Where a gear carrier leaves a robot's forearm, a cast cover stops 2 mm short of the carrier's flange, and this part must close that gap to water and dust on the three sides above the forearm's deck. The flange rises 50 mm from the deck and is 120 mm wide; behind it the carrier narrows to a waist 88 mm wide and 45 mm high, with 8 mm corner radii, and the cover's face surrounds that waist with 1 mm of play. Four tightened screws lie sunk in 11 mm counterbores in the flange's face, 9 and 33 mm above the deck and 52 mm to each side of the middle. The gap varies with the casting, the part goes on after the carrier is bolted down, and 120 are needed a year.

A gap that follows a casting's tolerance wants a soft filler, not a rubber sheet that needs clamping force. I choose closed-cell foam, 3 mm thick, which the 2 mm gap squeezes by a third. It is self-adhesive, so it stays on the flange while the cover is fitted or removed.

The shape is a U cut from flat sheet, 120 by 50 mm outside. Its legs are 16 mm wide and its bridge 5 mm, which is all that the flange offers beyond the waist. The open side lets it slide over the waist after the carrier is in place, and the inner corners follow the waist's 8 mm radius.

There are no screw holes. The legs simply run over the four sunk heads and cover them.

CAD program (CadQuery, mm):

```python
"""Carrier gasket.

Drawn flat: x points up, with the deck at x = 83, and y runs across the flange from its middle. The face at z = 3 sticks to the flange."""

import cadquery as cq

DECK_Y = 83
NOSE_R = 60
CARRIER_HALF = 44
CARRIER_TOP = 128
CARRIER_FLANGE_TOP = 133
CARRIER_CORNER = 8
GASKET_T = 3  # foam, squeezed to 2


def carrier_waist(gap=0.0):
    """The carrier's section behind its flange; it runs on below the deck."""
    return (
        cq.Sketch()
        .rect(2 * (CARRIER_TOP + gap), 2 * (CARRIER_HALF + gap))
        .vertices()
        .fillet(CARRIER_CORNER)
        .reset()
    )


waist = cq.Workplane("XY").placeSketch(carrier_waist()).extrude(GASKET_T)

gasket = (
    cq.Workplane("XY", origin=(DECK_Y, 0, 0))
    .box(CARRIER_FLANGE_TOP - DECK_Y, 2 * NOSE_R, GASKET_T, centered=(False, True, False))
    .cut(waist)
)

result = gasket
```
